Upright cover round one end of a transport vehicle, 60 a year. X is across from the middle, Y lengthwise from the vehicle's middle, Z from the floor; left and right as seen from outside.

- Doors end at Y 469; the bumper's top is at Z 66.
- A 3 mm top ledge, underside Z 277, is welded on: 1000 wide, ending at Y 985, corners cut by 75 and rounded.
- Light bars 205 x 36 at X ±230, Z 247.
- Stop-button boxes 110 x 80 at X 230, Z 158, and left side Y 675, Z 192.
- Vents 156 x 40, right side, Y 620, Z 224 and 140.
- Hand-pump access 330 x 120 at X -60, Z 150.
- Plug at X 345, Z 101; M5 screw at X 230, Z 85.
- M8 frame screws on both sides, Y 862, Z 235, scattering 1 mm.
- A scanner in the left corner looks out below Z 100; its nose, 50 wide, reaches up to Z 123.
- No screw heads outside for the fittings.

At 60 a year a forming tool would not pay, so the hood is one strip of 3 mm DC01, laser-cut flat with every opening and then rolled at four 45 degree corners to 40 mm outside radius. It follows the ledge's edge and is welded to it, which stiffens its top.

The strip runs from Z 67, 1 mm above the bumper, to Z 277, and stops 2 mm short of each door. Light bars, vents and plug hang on pressed-in studs behind the sheet, so no heads show. The frame screws get 10 mm holes and the M5 screw a 7 mm one, for the frame's scatter.

At the left corner the lower edge is cut up to Z 100 over the whole corner, back to Y 770 on the side, so that the scanner sees out to the rear and to the side. A 55 mm wide step up to Z 124 clears its nose. Pressed-in nuts round the pump opening take a cover. The hood is powder-coated after welding.

The part in FreeCAD (millimetres):

```python
"""Rear hood. It is drawn at the -Y end, so the brief's Y values are negative here; FRONT is its end face, and +X lies to the right as seen from outside."""

import math
import FreeCAD as App
import Part
from FreeCAD import Vector

BODY_X, BODY_Y, BODY_CUT, BODY_R = 500, 985, 75, 40  # half width, half length, corner cut and its bend radius
SKIN, SKIN_Z, LEDGE_Z = 3, 67, 280
SEAM_Y, SEAM = 470, 1  # doors meet hoods
HOOD_SCREW_Y = 862
COVER_SCREW_Z = 235
COVER_HOLE = 10
LIGHT_AT = [(-230, 247), (230, 247)]
LIGHT = (205, 36)
STOP_AT = (230, 158)
SIDE_STOP_AT = (675, 192)
STOP_BOX = (110, 80)
VENT_AT = [(-620, 224), (-620, 140)]
VENT = (156, 40)
SOCKET_SCREW_AT = (230, 85)
PLUG_AT = (345, 101)
SERVICE_AT = (-60, 150)
SERVICE_OPENING = (330, 120)
SERVICE_PITCH = (350, 110)
STUD_SPAN = {"light": 224, "sensor": 170, "vent": 176, "plug": 100}  # clinch studs behind the panels
LOW_SCANNER_AT = (-443, -928)
SLOT_X, SLOT_Z, SLOT_MID, SLOT_MID_Z = 390, 100, 55, 124  # stepped slot of the low scanner
SLOT_Y = 770
STUD_HOLE = 4
CLINCH = {5: (6.4, 8.7, 2), 6: (8.7, 11, 4)}  # clinch nuts: hole, body, height
WALL_TOP = LEDGE_Z - SKIN
TURN = App.Placement(Vector(0, 0, 0), App.Rotation(Vector(0, 0, 1), 180))
# panels: x across, y up, z outward
FRONT = App.Placement(Vector(0, -BODY_Y, 0), App.Rotation(Vector(1, 0, 0), Vector(0, 0, 1), Vector(0, -1, 0)))
LEFT = App.Placement(Vector(-BODY_X, 0, 0), App.Rotation(Vector(0, -1, 0), Vector(0, 0, 1), Vector(-1, 0, 0)))
RIGHT = TURN * LEFT
# x across, y up, z along the vehicle's x
ALONG_X = App.Placement(Vector(0, 0, 0), App.Rotation(Vector(0, 1, 0), Vector(0, 0, 1), Vector(1, 0, 0)))
LOW_SCANNER = App.Placement(Vector(*LOW_SCANNER_AT, 0), App.Rotation(Vector(0, 0, 1), -45))


def grid(dx, dy, at=(0, 0)):
    """The corners of a rectangle."""
    return [(at[0] + i * dx / 2, at[1] + j * dy / 2) for j in (-1, 1) for i in (-1, 1)]


def pair(dx, at=(0, 0)):
    return [(at[0] - dx / 2, at[1]), (at[0] + dx / 2, at[1])]


def half_outline(x, y, cut, inset=0.0, to=0.0):
    """The front of a body with cut corners, from the left side at -to round to the right side."""
    x, y, cut = x - inset, y - inset, cut - inset * (2 - math.sqrt(2))
    return [(-x, -to), (-x, cut - y), (cut - x, -y), (x - cut, -y), (x, cut - y), (x, -to)]


def shape(points, radii):
    """A face through the points, with one corner radius for each."""
    corners = [Vector(x, y, 0) for x, y in points]
    arcs, ends = [], []
    for i, (p, r) in enumerate(zip(corners, radii)):
        if not r:
            arcs.append(None)
            ends.append((p, p))
            continue
        u = (corners[i - 1] - p).normalize()
        v = (corners[(i + 1) % len(corners)] - p).normalize()
        half = u.getAngle(v) / 2
        start = p + u * (r / math.tan(half))
        end = p + v * (r / math.tan(half))
        middle = p + (u + v).normalize() * (r / math.sin(half) - r)
        arcs.append(Part.Arc(start, middle, end).toShape())
        ends.append((start, end))
    edges = []
    for i, arc in enumerate(arcs):
        edges.append(Part.LineSegment(ends[i - 1][1], ends[i][0]).toShape())
        if arc:
            edges.append(arc)
    return Part.Face(Part.Wire(edges))


def oblong(w, h, r, at=(0, 0)):
    a, b, d, c = grid(w, h, at)
    return shape([a, b, c, d], [r] * 4)


def raised(face, z0, z1, on=App.Placement()):
    """Extrudes a face from z0 to z1 above a plane."""
    solid = face.extrude(Vector(0, 0, z1 - z0))
    return solid.transformed((on * App.Placement(Vector(0, 0, z0), App.Rotation())).toMatrix())


def holes(d, z0, z1, at, on):
    return [Part.makeCylinder(d / 2, z1 - z0, Vector(x, y, z0)).transformed(on.toMatrix()) for x, y in at]


SERVICE_HOLES = grid(*SERVICE_PITCH, SERVICE_AT)


def opening(size, at, on, r=3):
    return [raised(oblong(*size, r, at), -2 * SKIN, SKIN, on)]


def stud_holes(kind, at, on):
    return holes(STUD_HOLE, -2 * SKIN, SKIN, pair(STUD_SPAN[kind], at), on)


def hood_wall():
    """The bent wall, with its openings and holes for light bars, two stop buttons, plug and screws, and the low scanner's slot."""
    outside = half_outline(BODY_X, BODY_Y, BODY_CUT, to=SEAM_Y + SEAM)
    inside = half_outline(BODY_X, BODY_Y, BODY_CUT, SKIN, SEAM_Y + SEAM)
    radii = [0, *[BODY_R] * 4, 0, 0, *[BODY_R - SKIN] * 4, 0]
    wall = raised(shape(outside + inside[::-1], radii), SKIN_Z, WALL_TOP)
    cuts = []
    for at in LIGHT_AT:
        cuts += opening(LIGHT, at, FRONT)
        cuts += stud_holes("light", at, FRONT)
    cuts += opening(STOP_BOX, STOP_AT, FRONT)
    cuts += opening(STOP_BOX, SIDE_STOP_AT, LEFT)
    cuts += holes(COVER_HOLE, -BODY_X - SKIN, BODY_X + SKIN, [(-HOOD_SCREW_Y, COVER_SCREW_Z)], ALONG_X)
    cuts += stud_holes("plug", PLUG_AT, FRONT)
    cuts += holes(7, -2 * SKIN, SKIN, [SOCKET_SCREW_AT], FRONT)
    wall = wall.cut(cuts)
    reach = BODY_X - SLOT_X
    depth = BODY_Y - SLOT_Y
    wall = wall.cut(Part.makeBox(2 * reach, 2 * depth, SLOT_Z, Vector(-BODY_X - reach, -BODY_Y - depth, 0)))
    middle = Part.makeBox(SLOT_MID, 2 * reach, SLOT_MID_Z, Vector(-SLOT_MID / 2, -reach, 0))
    return wall.cut(middle.transformed(LOW_SCANNER.toMatrix()))


cuts = []
for at in VENT_AT:
    cuts += opening(VENT, at, RIGHT)
    cuts += stud_holes("vent", at, RIGHT)
cuts += opening(SERVICE_OPENING, SERVICE_AT, FRONT, 10)
cuts += holes(CLINCH[5][0], -2 * SKIN, SKIN, SERVICE_HOLES, FRONT)

result = hood_wall().cut(cuts).removeSplitter()
Part.show(result)
```
